- Cools a sealed 0.75 hp motor that gives off 115 W. It draws air in through slots in the end of a cover and throws it outward; the cover then turns it forward along the motor.
- Runs at 1,750 rpm ± 10 %, in both directions.
- Shaft, measured from a shoulder of 15 mm diameter: behind it, a 14 mm seat with two flats 12 mm apart. A circlip's face lies 16.1 mm behind the shoulder.
- Room: the endshield's hub ends 2 mm ahead of the shoulder, and the cover's end is 23 mm behind it. Posts for the cover's screws come as near as 67 mm to the axis. From 17 mm behind the shoulder, the cover's screw seats come in to 58 mm.
- Air inlets: from 12 to 54 mm radius.
- Hosed through the slots every day with acid and caustic, in air of up to 40 °C.
- 3,000 a year are needed.

The motor reverses, so the 12 blades are straight and radial: they move the same air either way. They run from 20 to 62 mm radius, 5 mm short of the posts, and end 2 mm ahead of the screw seats. Inside them, an open ring round the hub lets the air in.

The disc is only 104 mm across, so the outer 10 mm of each blade is open toward the motor, where the air has to go. It lies against the shaft's shoulder, 2 mm clear of the endshield.

Glass-filled polypropylene bears acid and caustic and can't rust. Blades and hub rise from one side of the disc with 1° of draft, so a mould without slides forms them. The blades are 2 mm thick at the root, with 0.8 mm fillets.

The bore is broached, because 1° of draft over 16 mm would widen it by 0.56 mm and the fan would rattle. It is 0.08 mm under the 14 mm seat, and its flats take the drive. The hub, 16 mm long, fills the space up to the circlip.

The part in build123d (millimetres):

```python
"""Fan. The disc lies on z = 0 and faces the endshield; hub and blades rise toward the cover."""

from build123d import *

FAN_D = 124
FAN_DISC_D = 104
FAN_L = 16
FAN_WALL = 2.5
BLADES = 12
FAN_SEAT = 14
FAN_FLATS = 12
FAN_HUB_D = 20
FAN_TIGHT = 0.08  # the hub is pressed on; its bore is broached, so as to have no draft
UP = (Align.CENTER, Align.CENTER, Align.MIN)


def fan_bore():
    with BuildSketch() as bore:
        Circle((FAN_SEAT - FAN_TIGHT) / 2)
        Rectangle(FAN_D, FAN_FLATS, mode=Mode.INTERSECT)
    return bore.sketch


with BuildPart() as fan:
    Cylinder(FAN_DISC_D / 2, FAN_WALL, align=UP)
    with BuildSketch():
        Circle(FAN_HUB_D / 2)
    extrude(amount=FAN_L, taper=1)
    with BuildSketch():
        with PolarLocations((FAN_D + 2 * FAN_HUB_D) / 4, BLADES):
            Rectangle(FAN_D / 2 - FAN_HUB_D, FAN_WALL - 0.5)
    extrude(amount=FAN_L - 1, taper=1)
    fillet(fan.edges().filter_by_position(Axis.Z, FAN_WALL - 0.1, FAN_WALL + 0.1).filter_by(lambda e: e.is_interior), 0.8)
    extrude(fan_bore(), amount=FAN_L, mode=Mode.SUBTRACT)

result = fan.part
```
